This piece is the floor of a desktop robot arm's base, which usually stands on a bench by its weight alone; 1,000 are needed a year. Measured from its centre, it takes M3 screws for four standoffs on a 150 mm circle and six spacers on a 176 mm circle, both from 0°, for a circuit board on a 72 x 48 mm rectangle centred at x 5, y -27, and for a panel at two points 58 mm out along 50° and 15 mm to either side. Four M4 bench bolts pass on a 152 mm circle from 25°. Beneath lies a ring with a 140 mm bore, whose 12 mm feet sit on a 186 mm circle. The standoffs bring down a tipping moment of 0.98 N m, in a dry classroom.

The moment is small: across the 150 mm circle it makes 0.98 / 0.15 = 6.5 N at a standoff. What the base needs is weight and a flat floor, so I make a full disc of 3 mm 5052-H32 aluminium, about 250 g, and not a spider or a second ring.

The feet reach out to 198 mm, so a 200 mm disc backs the ring over all of them. Everything is a plain through hole, which lets one laser cut finish the shape, followed by tumbling and anodising. M3 screws get 3.2 mm and the bench bolts 4.5 mm. The outer holes keep 10 mm of metal to the rim. The board's and the panel's screws all lie inside the ring's bore, so their heads can sit directly against the underside of the disc.

The part in CadQuery (millimetres):

```python
"""Bottom disc."""

from math import cos, radians, sin
import cadquery as cq

PLATE = 3
CLEAR_M4 = 4.5
CLEAR_M3 = 3.2
BOTTOM_D = 200
BENCH_PCD, BENCH_BOLTS, BENCH_TURN = 152, 4, 25  # holes for M4 bolts, where the arm is to be fixed to a bench
RING_PCD = 176
RING_SCREWS = 6
STANDOFF_PCD = 150
STANDOFFS = 4
BOARD_AT = (5, -27)
BOARD_HOLES = (72, 48)
PANEL_ANGLE = 50
PANEL_RADIUS = 72
PANEL_HOLES = 30
PANEL_HOLE_IN = 14


def polar(radius, angle):
    return radius * cos(radians(angle)), radius * sin(radians(angle))


def circle_of(pcd, count, start=0):
    return [polar(pcd / 2, start + 360 * k / count) for k in range(count)]


def corners(length, width, centre=(0, 0)):
    return [(centre[0] + i * length / 2, centre[1] + j * width / 2) for i in (-1, 1) for j in (-1, 1)]


PANEL_SCREWS = [(-PANEL_HOLE_IN, side * PANEL_HOLES / 2) for side in (-1, 1)]
RING_POSTS, TALL_POSTS = circle_of(RING_PCD, RING_SCREWS), circle_of(STANDOFF_PCD, STANDOFFS)


def bottom_outline():
    """The rim and the holes that the bottom disc and the foot ring under it share."""
    return (
        cq.Sketch()
        .circle(BOTTOM_D / 2)
        .push(RING_POSTS + TALL_POSTS)
        .circle(CLEAR_M3 / 2, mode="s")
        .reset()
        .push(circle_of(BENCH_PCD, BENCH_BOLTS, BENCH_TURN))
        .circle(CLEAR_M4 / 2, mode="s")
        .reset()
    )


disc = (
    cq.Workplane("XY")
    .placeSketch(bottom_outline())
    .extrude(PLATE)
    .faces(">Z")
    .workplane(origin=(0, 0, PLATE))
    .pushPoints(corners(*BOARD_HOLES, BOARD_AT))
    .hole(CLEAR_M3)
    .transformed(rotate=(0, 0, PANEL_ANGLE))
    .center(PANEL_RADIUS, 0)
    .pushPoints(PANEL_SCREWS)
    .hole(CLEAR_M3)
)

result = disc
```
